- Keeps two ball bearings apart on the shaft of a drone's lift motor.
- Shaft: 17 mm, turning at up to 2,800 rpm.
- Bearings: type 6003, inner rings 17 mm inside and 22.8 mm outside. The rings are pressed on the shaft.
- The outer rings rest on two housing shoulders, 23 mm apart from face to face. The housing is 31 mm wide between them.
- A screw at the shaft's end clamps both inner rings against this part, with up to 6 kN.
- The clamping must not take up the bearings' play.
- Sealed from rain, warm from the motor.
- One a motor, 1,200 a year.

The clamp force has to pass from one inner ring to the other without going through the balls. That settles the length: 23 mm, the same as the distance between the housing's shoulders. A shorter spacer would let the screw draw the inner rings together and load the balls.

It is a plain ring turned from 6061-T6, with flat, parallel ends. The outside is 21 mm, which stays on the inner rings' faces and clear of the seals. The bore is 17.2 mm, so it slides over the shaft and leaves the centring to the bearings.

The ring's section is 114 mm², so 6 kN gives 53 MPa, which aluminium carries easily. It needs no coating between the bearings, and a coating would only add to the length.

The part in build123d (millimetres):

```python
"""Bearing spacer."""

from build123d import *

SHAFT_D = 17
BEARING_W = 10
BEARING_Z = (43, 76)


def outline(points, mode=Mode.ADD):
    turn = sum(a[0] * b[1] - a[1] * b[0] for a, b in zip(points, [*points[1:], points[0]]))
    Polygon(*(points if turn > 0 else points[::-1]), align=None, mode=mode)


def turned(profile):
    """Revolves (r, z) about z."""
    with BuildSketch(Plane.XZ) as section:
        outline(profile)
    revolve(section.sketch, Axis.Z)


def solid_of(profile, bore=0):
    """Closes an outside profile on the axis or on a bore."""
    return [(bore / 2, profile[0][1]), *profile, (bore / 2, profile[-1][1])]


SPACER_OUTLINE, SPACER_BORE = [(10.5, BEARING_Z[0] + BEARING_W), (10.5, BEARING_Z[1])], SHAFT_D + 0.2

with BuildPart() as spacer:
    turned(solid_of(SPACER_OUTLINE, SPACER_BORE))

result = spacer.part
```
